- Insulates one stator slot of a 480 V servo motor from the coils wound into it.
- The stack is 75.6 mm long and earthed, with twelve slots between parallel-sided teeth 5.6 mm wide at 30°.
- Measured along a tooth from the shaft axis, a slot runs from 20.7 mm (under the tooth tips) to 34.6 mm. Its corners have a 0.4 mm radius.
- The slot's mouth is 2.4 mm wide; each tooth tip reaches 1.5 mm past its tooth's side.
- After winding, a wedge 1 mm thick is pushed in under the tooth tips, inside the liner. Its edges end 0.6 mm from the tooth sides.
- Surface path from winding to stack: 3 mm or more everywhere.
- Winding up to 150 °C, then resin-impregnated.
- 120,000 a year.

Same section from end to end, 120,000 pieces, 150 °C: that points to an extruded PPSU profile cut to length.

It follows the slot 0.05 mm inside the walls and is 0.5 mm thick. The open section springs into place, and resin later fills the gap.

The ends decide the length. The liner stands 2.7 mm out of the stack, so the path over its edge and back along the outside is 0.5 + 2.7 = 3.2 mm. That makes it 81 mm long.

At the mouth each side folds in under the tooth tip with a lip that reaches 1.85 mm from the tooth's side. The way from a wire goes down the wedge's edge (1 mm), along the lip (1.25 mm), round it (0.5 mm) and back to the tip (0.35 mm). That is 3.1 mm; a lip ending level with the tooth tip would fall short.

The part in OpenSCAD (millimetres):

```openscad
// Slot liner.

$fn = 96;

SLOTS = 12;
SECTIONS = 3;
CORE_SHEET_T = 1.2;  // the rotor's sheets; its three packs are together as long as the stator's stack
SECTION_SHEETS = 21;
SECTION_L = SECTION_SHEETS * CORE_SHEET_T;
STACK_L = SECTIONS * SECTION_L;
TOOTH_W = 5.6;
TOOTH_TIP = 20.7;
TOOTH_ROOT = 34.6;
SLOT_HALF = 180 / SLOTS;
LINER_T = 0.5;
LINER_BEND = 0.25;
LINER_LIP = 1.85;
LINER_PROUD = 2.7;
LINER_PLAY = 0.05;  // the open section springs into its slot, and resin fills the gap
LINING = LINER_PLAY + LINER_T;

function turned(point, angle) = [
    point[0] * cos(angle) - point[1] * sin(angle),
    point[0] * sin(angle) + point[1] * cos(angle)
];

function unit(v) = v / norm(v);

// The arc that rounds corner b between its neighbours a and c.
function bend(a, b, c, radius) =
    let (
        u = unit(a - b),
        v = unit(c - b),
        corner = acos(u * v),
        centre = b + unit(u + v) * radius / sin(corner / 2),
        from = b + u * radius / tan(corner / 2) - centre,
        sweep = (cross(u, v) < 0 ? 1 : -1) * (180 - corner),
        steps = ceil($fn * abs(sweep) / 360)
    )
    [for (i = [0:steps]) centre + turned(from, sweep * i / steps)];

// A line with all corners but its ends rounded.
function bent(line, radius) = [
    line[0],
    for (i = [1:len(line) - 2]) each bend(line[i - 1], line[i], line[i + 1], radius),
    line[len(line) - 1]
];

function reversed(line) = [for (i = [len(line) - 1:-1:0]) line[i]];

// One side of the slot that lies along x: the corner under the tooth's tip, that at its root, and the slot's floor.
function slot_corners(inset = 0) =
    let (side = TOOTH_W / 2 + inset)
    [
        turned([TOOTH_TIP + inset, side], -SLOT_HALF),
        turned([TOOTH_ROOT - inset, side], -SLOT_HALF),
        [(TOOTH_ROOT - inset) / cos(SLOT_HALF), 0]
    ];

LINER_L = STACK_L + 2 * LINER_PROUD;

// The line of a slot liner, so far inside the slot's walls.
function liner_corners(inset) =
    let (
        corners = slot_corners(inset),
        tip = corners[0],
        root = corners[1],
        floor_mid = corners[2],
        lip = turned([TOOTH_TIP + inset, TOOTH_W / 2 + LINER_LIP], -SLOT_HALF)
    )
    [lip, tip, root, floor_mid, for (p = [root, tip, lip]) [p[0], -p[1]]];

outer = liner_corners(LINER_PLAY);
inner = reversed(liner_corners(LINING));

module liner() {
    linear_extrude(height = LINER_L)
        polygon(concat(bent(outer, LINER_BEND + LINER_T), bent(inner, LINER_BEND)));
}

liner();
```
